- Top of a drone motor's spinning outside: joins magnet ring, shaft and propeller.
- Datum: the face on which the propeller hub sits; depths run down from it.
- Steel magnet ring: 69 mm outside, 66 mm bore, top edge at depth 5.
- Shaft: 7.992 mm, with an 11 mm head that rests on the datum face.
- Hub: four M3 screws on a 20 mm circle, reaching 5 mm below the face.
- Upper bearing's inner ring at depth 9. A wave spring on it, 11.4 mm across, 3 high when free, 13 N/mm, must press with about 20 N.
- Standing still: a post 26 mm across and windings 36 to 58 mm across, both up to depth 6.5. The post has a 19 mm bore for the bearings, with a circlip in it up to depth 8.
- 6,200 rpm, 3 N m, 110 N of lift. The windings need air.
- Rain, spray; 18,000 a year.

At 6,200 rpm the ring must run true to the shaft, so the seats for both are turned in one chucking. I take 6061-T6: light, easily turned, and anodised against spray.

A spigot 66.08 mm across presses 2.5 mm deep into the ring. The 7.96 mm bore grips the shaft by about 0.03 mm. Lift goes from the hub's screws through the middle into the shaft's head, so the web outside carries mainly torque and can be 2.5 mm thin.

The spring needs 20 / 13 = 1.5 mm of squeeze, so the central boss ends at depth 7.5. Round it a thicker pad, down to depth 5.8, gives the M3 threads their length and clears the fixed post by 0.7 mm. Over the windings the gap is 4 mm.

Six 8 mm holes on a 46 mm circle let air reach the windings. They and the threads are milled afterwards.

The model, in CadQuery:

```python
"""Motor bell. z points up; the face on which the propeller hub sits is at z = 47."""

import cadquery as cq

BEARING = (8, 19, 6)  # 698
BELL_D, RING_BORE, RING_Z, BELL_TOP = 69, 66, (20.5, 42), 47
HUB_CIRCLE = 20

BELL_WEB_Z, BELL_PAD_Z, BELL_SPIGOT_Z = 44.5, 41.2, 39.5
BELL_BORE, BELL_SPIGOT = BEARING[0] - 0.04, RING_BORE + 0.08
BELL_RADII = (5.8, 13.5, 31.5)  # hub, pad, inside of the rim
BELL_VENTS = (23, 8, 6)  # radius, diameter, count

r, spigot, (hub, pad, rim) = BELL_D / 2, BELL_SPIGOT / 2, BELL_RADII
bell = (
    cq.Workplane("XZ")
    .polyline([
        (BELL_BORE / 2, BELL_SPIGOT_Z), (hub, BELL_SPIGOT_Z), (hub, BELL_PAD_Z), (pad, BELL_PAD_Z), (pad, BELL_WEB_Z), (rim, BELL_WEB_Z),
        (rim, BELL_SPIGOT_Z), (spigot, BELL_SPIGOT_Z),
        (spigot, RING_Z[1]), (r, RING_Z[1]), (r, BELL_TOP - 2), (r - 2, BELL_TOP), (BELL_BORE / 2, BELL_TOP),
    ])
    .close()
    .revolve(360, (0, 0, 0), (0, 1, 0))
    .faces(">Z").workplane(origin=(0, 0, BELL_TOP))
    .polarArray(BELL_VENTS[0], 0, 360, BELL_VENTS[2])
    .hole(BELL_VENTS[1])
    .faces(">Z").workplane(origin=(0, 0, BELL_TOP))
    .polarArray(HUB_CIRCLE / 2, 45, 360, 4)
    .hole(3)
)

result = bell
```
